A gripper bar hangs from a cross beam, and this part joins the two. From its centre, the bar below is 130 mm wide and has two T-slots at y = ±41 mm for M8 screws with 16 mm washers. Above, two upright lugs of 8 mm steel plate, 40 mm wide, straddle the beam with their inner faces at x = ±20.3 mm; they become one piece with this part. An air fitting stands 16.7 mm up from the bar's centre and must stay reachable; its hexagon, 10 mm across flats, is the lowest 4 mm. In the worst case one bar carries the whole 50 kg load. The bar must be able to shift about 2 mm sideways to line up with the beam's bolt holes. 80 are needed a year, coated, for indoor use.

Because the lugs are welded on, the plate is S235, laser-cut from the same 8 mm sheet and coated after welding.

It measures 128 × 112 mm with 10 mm corners and stays within the bar's width. The four screws sit at x = ±48 mm, which leaves room for washers and a key beside the lugs, and at y = ±41 mm over the T-slots. Their holes are slots of 13 × 9 mm, long across the bar, so the screws let the bar move 2.5 mm each way. Along the bar the T-slots themselves give the adjustment.

A 22 mm hole in the centre lets the air fitting through, and a socket down to its hexagon, which lies inside the hole. The size is 15 mm for the outside of a 10 mm socket, 2.5 mm of shift each way and 2 mm of play. A 16 mm hole would clear the fitting but is too small: the hexagon, 11.5 mm over its corners, would stop the bar after 2.2 mm, and the socket would go in only while the bar is within 0.5 mm of the middle. The larger hole still leaves 9.3 mm of plate to each lug.

With 490 N on one bar, the two screws on each side pull with 245 N, 19.7 mm outside the lug. That is 4.8 N m; even if only the lug's width carries it, 40 × 8 mm, the stress is 11 MPa. Strength would allow thinner plate; 8 mm matches the lugs and helps the plate stay flat under welding.

The model, in build123d:

```python
"""Foot plate."""

from build123d import *

SIDES = (-1, 1)
CLEAR = {4: 4.5, 5: 5.5, 6: 6.6, 8: 9, 10: 11, 12: 13.5}  # clearance hole by thread size


def corners(x, y):
    return [(i * x, j * y) for i in SIDES for j in SIDES]


SLOT_Y = 41
PLATE_T = 8  # the lugs have the same
FOOT_L, FOOT_W, FOOT_R, FOOT_SCREW_X, FOOT_SLOT_L, FOOT_HOLE = 128, 112, 10, 48, 13, 22  # the hole takes a socket for the air fitting

with BuildPart() as foot:
    with BuildSketch():
        RectangleRounded(FOOT_L, FOOT_W, FOOT_R)
        Circle(FOOT_HOLE / 2, mode=Mode.SUBTRACT)
        with Locations(*corners(FOOT_SCREW_X, SLOT_Y)):
            SlotOverall(FOOT_SLOT_L, CLEAR[8], rotation=90, mode=Mode.SUBTRACT)
    extrude(amount=PLATE_T)

result = foot.part
```
